Lower shell of a slide-in drone battery; 200,000 a year, as light as possible. Datum: middle of the front edge, at the underside of the lid that closes it.
- Bay: 31.1 mm wide. A fixed key 1.2 mm wide enters the front by 2.5 mm, 12.8 mm left of centre. The battery may overrun by 0.4 mm.
- Cell: 20.5 x 43 x 8 mm, centred 36 mm back, its underside 13.2 mm down. It needs room to swell slightly. Its two leads, 1.4 mm thick, run forward under the charge board, 4.5 mm to each side and 7.1 mm down.
- Two brass clips, 5.6 mm wide and 0.3 mm thick, straddle a 1.2 mm wall 4.3 mm to each side. Sprung leaves 4.8 mm wide press on them from the front. The poles must be hard to short.
- Charge board: 26.8 x 8.2 x 0.8 mm, from 4 mm back, underside 5.1 mm down; 1.4 mm screws 11.2 mm to each side, 8.1 mm back. A USB plug is pushed down onto it 4.5 mm right of centre. It gets warm.
- The lid's 12 mm wide latch, when pressed, reaches about 3.1 mm below the datum at the tail.

The shell is an open tray, so it moulds simply, drawn toward the lid. PP with 0.7 mm walls keeps it light and can be welded to a PP lid.

The poles lie at the back of two pockets 1.6 mm deep with a 1.4 mm rib between them, so a flat metal object across the front doesn't reach them. The wall behind, which the clips straddle, is 1.2 mm thick at its foot and thins with its draft to 0.9 mm at the top, so they slip over it loosely. It is notched so that the lid shuts them in.

A slot 2.2 mm wide and 3.2 mm deep clears the bay's key, including the overrun.

Ribs with sloped tops hold the cell with 0.4 mm of play on each side. A cross wall stands between the cell and the warm charge board. That board lies on two screw bosses, and ribs under its socket carry the plug's push straight to the floor.

The tail is notched 3.4 mm deep, to let the latch go down.

CAD program (FreeCAD, mm):

```python
"""Battery case. x runs to the left, y to the rear and z up to the lid; the brief's datum lies at (0, -12.3, 24.7)."""

import math

import FreeCAD as App
import Part
from FreeCAD import Vector

WALL = 0.7  # in PP, since walls this thin don't fill in ABS
DEEP_DRAFT = 0.6
SEAM = 0.15
FLOOR_Z = 25.6
SEAM_Y = -13.0
TAIL_LEAN = 22
BELLY_X, BELLY_Z, BELLY_EDGE = 15.4, 10.8, 1.6
BATTERY_TAIL = [(BELLY_X, 49.5), (8.0, 53.0)]
BATTERY_OVERRUN = 0.4  # how far the battery can go on past its latched place
BATTERY_Y = SEAM_Y + BATTERY_OVERRUN + 0.3
KEY_X = 12.8
KEY_L = 3.2
KEYWAY_W = 2.2
LID_T = 0.75
LID_Z = FLOOR_Z - SEAM - LID_T
LATCH_Y = 49.5
LATCH_END_Y = 56.0
LATCH_W = 12.0
LATCH_DROP = 3.4
CELL, CELL_Y, CELL_PLAY = (20.5, 43.0, 8.0), 23.7, 0.4  # an 802040 pouch with its protection board
CELL_LEAD_X, CELL_LEAD_Z = 4.5, 17.6
CONTACT_X = 4.3
CLIP_WALL = 1.2
CLIP_W = 5.6
CLIP_TAIL = 8.0
CLIP_T = 0.3
POLE_SINK, POLE_RIB = 1.6, 1.4  # the battery's poles lie at the back of two pockets, with a rib between them
POLE_Y = BATTERY_Y + POLE_SINK
BOARD_T = 0.8
CHARGE_BOARD, CHARGE_SCREWS = (-13.4, -8.3, 13.4, -0.1), [(-11.2, -4.2), (11.2, -4.2)]
USB = (-4.5, -5.0)
USB_SHELL = (8.0, 3.0, 4.9)
CHARGE_TOP = FLOOR_Z - 0.3 - USB_SHELL[2]
CHARGE_Z = CHARGE_TOP - BOARD_T
PILOT_D = 1.1
BOSS_D = 3.0


def lean(height, angle):
    return height * math.tan(math.radians(angle))


def both_sides(half):
    """An outline from its half on +x."""
    return half + [(-x, y) for x, y in reversed(half) if x]


def outline_wire(points):
    """A closed wire through these points."""
    return Part.makePolygon(points + points[:1])


def post(d, foot, tip, draft=DEEP_DRAFT):
    """A round boss on the z axis, d across at its tip and wider toward its foot."""
    return Part.makeCone(d / 2 + lean(tip - foot, draft), d / 2, tip - foot, Vector(0, 0, foot))


def slab(profile, x0, x1):
    """A (y, z) outline, drawn out from x0 to x1."""
    wire = outline_wire([Vector(x0, y, z) for y, z in profile])
    return Part.Face(wire).extrude(Vector(x1 - x0, 0, 0))


def rib(profile, width):
    """An (x, z) outline, drawn out to both sides of y = 0."""
    wire = outline_wire([Vector(x, -width / 2, z) for x, z in profile])
    return Part.Face(wire).extrude(Vector(0, width, 0))


def block(x0, x1, y0, y1, foot, tip, draft=0.0):
    """A box with these sides at its foot, which narrows by the draft toward its tip."""
    x0, x1 = sorted((x0, x1))
    d = lean(tip - foot, draft)
    # a wedge narrows along its own y, which is then turned up to z
    solid = Part.makeWedge(x0, foot, -y1, -y1 + d, x0 + d, x1, tip, -y0, -y0 - d, x1 - d)
    solid.rotate(Vector(0, 0, 0), Vector(1, 0, 0), 90)
    return solid


def tapered(low, z0, high, z1):
    """A solid between two outlines in plan."""
    wires = [outline_wire([Vector(x, y, z) for x, y in outline]) for outline, z in ((low, z0), (high, z1))]
    return Part.makeLoft(wires, True, True)


CELL_Z = BELLY_Z + WALL


def battery_plan(inset, half_width=BELLY_X):
    (_, y0), (x1, y1) = BATTERY_TAIL
    return both_sides([(half_width - inset, BATTERY_Y + inset), (half_width - inset, y0 - inset * 0.7), (x1 - inset * 0.2, y1 - inset * 1.1)])


def battery_body(inset=0.0):
    """The cartridge: its sides have draft and its tail leans."""
    top = battery_plan(inset)
    depth = LID_Z - BELLY_Z - inset
    low = [(x - lean(depth, DEEP_DRAFT) * x / BELLY_X, y + lean(depth, DEEP_DRAFT) if y < 0 else y - lean(depth, TAIL_LEAN)) for x, y in top]
    solid = tapered(low, BELLY_Z + inset, top, LID_Z)
    edges = [e for e in solid.Edges if abs(e.CenterOfMass.z - BELLY_Z - inset) < 0.001 and e.CenterOfMass.y > 0]
    return solid.makeFillet(BELLY_EDGE - inset, edges)


def pole_pocket(sx, ahead=1.0):
    """The pocket in the battery's front, at whose back a pole lies."""
    return block(sx * POLE_RIB / 2, sx * (CONTACT_X + CLIP_W / 2 + 0.2), BATTERY_Y - ahead, POLE_Y, CELL_Z, LID_Z + 0.1, -DEEP_DRAFT)


def keyway():
    return block(KEY_X - KEYWAY_W / 2, KEY_X + KEYWAY_W / 2, BATTERY_Y - 1, SEAM_Y + KEY_L + BATTERY_OVERRUN + 0.3, BELLY_Z - 0.1, FLOOR_Z, DEEP_DRAFT)


wide, front, rear = CELL[0] / 2 + CELL_PLAY, CELL_Y - CELL[1] / 2 - CELL_PLAY, CELL_Y + CELL[1] / 2 + CELL_PLAY
poles, inner = CONTACT_X + CLIP_W / 2 + 0.1, POLE_Y + CLIP_WALL

# the wall steps back round the poles' pockets and round the keyway
parts = [
    block(-poles - 1.1, poles + 1.1, BATTERY_Y, inner, BELLY_Z, LID_Z, DEEP_DRAFT),
    block(KEY_X - KEYWAY_W / 2 - WALL - 0.1, BELLY_X, BATTERY_Y, CHARGE_BOARD[1] - 0.1, BELLY_Z, LID_Z, DEEP_DRAFT),
]
# a wall keeps the charger's heat from the cell, and ribs with a lead-in locate the cell
parts.append(block(-BELLY_X, BELLY_X, front - WALL - 0.15, front, BELLY_Z, CHARGE_Z, DEEP_DRAFT))
side_rib = [(wide, BELLY_Z), (BELLY_X, BELLY_Z), (BELLY_X, CELL_Z + 2.8), (wide + 0.8, CELL_Z + 2.8), (wide, CELL_Z + 1.6)]
for y in (-11, 11):
    for sx in (1, -1):
        parts.append(rib([(sx * x, z) for x, z in side_rib], WALL).translated(Vector(0, CELL_Y + y, 0)))
for x in (-4, 4):
    parts.append(slab([(rear, BELLY_Z), (rear + 4, BELLY_Z), (rear + 4, CELL_Z + 2.8), (rear + 0.8, CELL_Z + 2.8), (rear, CELL_Z + 1.6)], x - WALL / 2, x + WALL / 2))
# the charge board lies on two bosses, and on two ribs under its socket, which take the plug's push
for x, y in CHARGE_SCREWS:
    parts.append(post(BOSS_D - 0.1, BELLY_Z, CHARGE_Z).translated(Vector(x, y, 0)))
for x in (USB[0] - 1.5, USB[0] + 1.5):
    parts.append(block(x - 0.45, x + 0.45, CHARGE_BOARD[1] + 0.3, front - 0.4, BELLY_Z, CHARGE_Z, DEEP_DRAFT))
    parts.append(block(x - 0.45, x + 0.45, POLE_Y + 0.5, CHARGE_BOARD[1] + 1, BELLY_Z, LID_Z - CLIP_TAIL - 0.5, DEEP_DRAFT))
fittings = parts[0].multiFuse(parts[1:]).removeSplitter()
fittings = fittings.common(battery_body(WALL / 2))

case = battery_body().cut(battery_body(WALL))
case = case.fuse(fittings).removeSplitter()
# the pockets, the notches in which the lid shuts the contacts in, and those for the cell's leads
for sx in (-1, 1):
    case = case.cut(pole_pocket(sx))
    case = case.cut(block(sx * (poles - CLIP_W - 0.2), sx * poles, BATTERY_Y, inner + 1, LID_Z - CLIP_T - 0.12, LID_Z + 1))
    case = case.cut(block(sx * CELL_LEAD_X - 0.9, sx * CELL_LEAD_X + 0.9, front - 2, front + 1, CELL_LEAD_Z - 0.9, LID_Z))
case = case.cut(keyway())
for x, y in CHARGE_SCREWS:
    case = case.cut(Part.makeCylinder(PILOT_D / 2, CHARGE_Z - CELL_Z, Vector(x, y, CELL_Z)))
    sink = PILOT_D / 2 + 0.2
    case = case.cut(Part.makeCone(0, sink, sink, Vector(x, y, CHARGE_Z - sink)))
case = case.cut(block(-LATCH_W / 2 - 0.4, LATCH_W / 2 + 0.4, LATCH_Y, LATCH_END_Y, LID_Z - LATCH_DROP, LID_Z + 1, -DEEP_DRAFT))  # room for the latch to go down

result = case.removeSplitter()
Part.show(result)
```
